A spring strut needs a pin at its upper end, standing out sideways from a ductile iron bracket. There is one on each side of the bracket, on a common axis.

Measured from the bracket's middle plane, its flat flank is at 29.5 mm, with solid iron behind it; each pin may use its own half. The iron's underside is 10 mm below the pin's axis. The strut's eye is 11 mm wide, centred at 54 mm, and has a dry bush with an 8 mm bore. It rocks a few degrees and must come off for service without the pin being removed.

The strut pushes up with 1.28 kN at rated load and 2.2 kN when it bottoms out. Vibration is constant. That makes 800 pins a year.

The strut pushes 24.5 mm outside the flank, so bending decides the design: 2.2 kN × 24.5 mm = 54 Nm. On the root of an M10 thread at the flank that would be about 1,000 MPa. Instead, a 14 mm shank stands 15 mm deep in a bored seat and takes the bending, at 200 MPa. The M10 thread lies behind it, 13 mm long, and only holds the stud in.

From the flank the 14 mm body runs on for 18.8 mm, to just short of the strut's eye. Its last 8 mm are milled to a 12 mm hexagon for tightening.

The journal is 7.96 mm, 11.4 mm long, which leaves the eye 0.4 mm of side play. At its root the stress is 2.2 kN × 5.7 mm / 50 mm³ = 250 MPa, the highest that the strut causes. Tightening to 25 Nm puts about 360 MPa, twist included, on the 8 mm relief between the shank and the M10 thread, so I use 42CrMo4. In a sharp corner at the journal's root, constant vibration could start a crack, so the root has a 0.5 mm radius; the bush ends 0.5 mm inside the eye's face, so the radius clears it. The stud is turned from bar and zinc plated, except for the journal, which is capped in the bath: zinc is soft and would soon wear off in the dry bush.

An M6 thread on the end takes a washer and lock nut, so the strut comes off alone.

The model, in FreeCAD:

```python
"""Upper stud. z = 0 is the bracket's flank, 29.5 mm from its middle plane, and z points outward."""

import math
import FreeCAD as App
import Part
from FreeCAD import Vector

LEAD = 0.5  # lead-in chamfer
EDGE = 0.3  # broken edge
SLIP = 0.02
RUN = 0.04
BRACKET_W = 59
LUG_T = 13
STRUT_X = 54
EYE_T = 11
EYE_BUSH = (8, 10, 10)
STUD_D, STUD_HEX, STUD_PLAY, STUD_TAIL, STUD_THREAD = 14, 12, 0.4, 10, LUG_T
STUD_SHANK = 15  # the upper stud stands so deep in a bored seat, which takes its bending
JOURNAL_R = 0.5  # at the journal's root, against cracks; the bush ends as far inside the eye's face
EYE_IN = STRUT_X - EYE_T / 2 - STUD_PLAY / 2
UPPER_STUD = (STUD_SHANK, EYE_IN - BRACKET_W / 2, 8)


def chamfered(points):
    """A closed half section as (diameter, height[, chamfer]), with its chamfers cut."""
    flat = [Vector(p[0] / 2, 0, p[1]) for p in points]
    out = []
    for k, point in enumerate(points):
        if len(point) > 2:
            near = (flat[k - 1], flat[(k + 1) % len(flat)])
            out += [flat[k] + (n - flat[k]).normalize() * point[2] for n in near]
        else:
            out.append(flat[k])
    return out


def half_section(outside):
    """The outside of a turned piece as a face that closes on the axis."""
    points = chamfered([*outside, (0, outside[-1][1]), (0, outside[0][1])])
    return Part.Face(Part.makePolygon(points + points[:1]))


def groove(part, root_d, z, width):
    ring = Part.makeCylinder((root_d + 5) / 2, width, Vector(0, 0, z))
    return part.cut(ring.cut(Part.makeCylinder(root_d / 2, width, Vector(0, 0, z))))


def hexagon(part, across, z, length):
    """Cuts a shaft to a hexagon, from z on."""
    r = across / 2 / math.cos(math.pi / 6)
    corners = [Vector(r * math.cos(k * math.pi / 3), r * math.sin(k * math.pi / 3), z) for k in range(6)]
    core = Part.Face(Part.makePolygon(corners + corners[:1])).extrude(Vector(0, 0, length))
    waste = Part.makeCylinder(across, length, Vector(0, 0, z)).cut(core)
    return part.cut(waste)


def stud_section(shank, collar):
    journal = collar + EYE_T + STUD_PLAY
    return [(10, -shank - STUD_THREAD, 1), (10, -shank), (STUD_D - SLIP, -shank, EDGE), (STUD_D - SLIP, collar, LEAD), (EYE_BUSH[0] - RUN, collar),
            (EYE_BUSH[0] - RUN, journal, EDGE), (6, journal), (6, journal + STUD_TAIL, 0.6)]


def stud_reliefs(shank, collar):
    return [(8, -shank - 2.5, 2.5), (4.7, collar + EYE_T + STUD_PLAY, 1.5)]


def stud(shank, collar, hexagon_l):
    """A deep socket tightens it to 25 Nm."""
    part = half_section(stud_section(shank, collar)).revolve(Vector(0, 0, 0), Vector(0, 0, 1), 360)
    root = [e for e in part.Edges if isinstance(e.Curve, Part.Circle)
            and abs(e.Curve.Radius - (EYE_BUSH[0] - RUN) / 2) < 0.01
            and abs(e.CenterOfMass.z - collar) < 0.01]
    part = part.makeFillet(JOURNAL_R, root)
    for relief in stud_reliefs(shank, collar):
        part = groove(part, *relief)
    part = hexagon(part, STUD_HEX, collar - hexagon_l, hexagon_l)
    return part.removeSplitter()


result = stud(*UPPER_STUD)
Part.show(result)
```
